- On a small ball screw's journal, this piece passes the lock nut's force to a matched pair of angular contact bearings.
- Datum: the shoulder at the journal's root. The journal is 6 across and 30 long, and its last 10 are threaded M6 x 0.75.
- The two bearings fill the first 12. Their inner rings are 9.5 across outside; the outer rings mustn't be touched.
- The housing's lip surrounds the journal from 12 to 15, with a bore of 14.5.
- The lock nut is 5 long and 12 across flats. It must tighten fully before it runs out of thread, and stay on the journal.
- Clamping force is about 1,000 N, and the motor's stall adds up to 650 N.
- It turns with the screw at up to 1,200 rpm. 40 a year.

Length is the main decision. The bearings end at 12 and the thread starts at 20, so a spacer of 8 would leave the nut at the very start of its thread, where it could jam before it clamps. At 10 long it ends at 22. The thread runs on 2 under it, and the nut sits from 22 to 27, inside the journal's 30.

The outside is 9.5, the same as the inner rings. It bears on their full face, misses the outer rings, and clears the housing's lip by 2.5 all round. The bore is 6.1, so it slides over the thread and stays near the middle.

The section is π/4 (9.5² - 6.1²) = 42 mm². At 1,650 N that is 40 MPa, which stainless 303 carries easily, and it needs no plating that could flake into the bearings. It is turned and drilled from bar, parted off, then faced to length in a collet to keep the ends parallel.

The model, in FreeCAD:

```python
"""Y spacer. Its lock nut end lies on z = 0, 22 from the journal's shoulder; z runs towards the bearings."""

import FreeCAD as App
import Part
from FreeCAD import Vector

SPACER_PLAY = 0.1
THREAD_UNDER = 2  # the thread runs on under the spacer, so the lock nut can preload the inner rings

journal = (6, 30, 10, 0.75)  # diameter, length, threaded length, pitch
bearing = (17, 6)  # outside diameter, width
lock_at = journal[2] - journal[1] - THREAD_UNDER


def inner_ring_d(outside, inside):
    return round(inside + 0.32 * (outside - inside), 1)


d, length = journal[0], -lock_at - 2 * bearing[1]
spacer = Part.makeCylinder(inner_ring_d(bearing[0], d) / 2, length)
bore = Part.makeCylinder((d + SPACER_PLAY) / 2, length)

result = spacer.cut(bore)
Part.show(result)
```
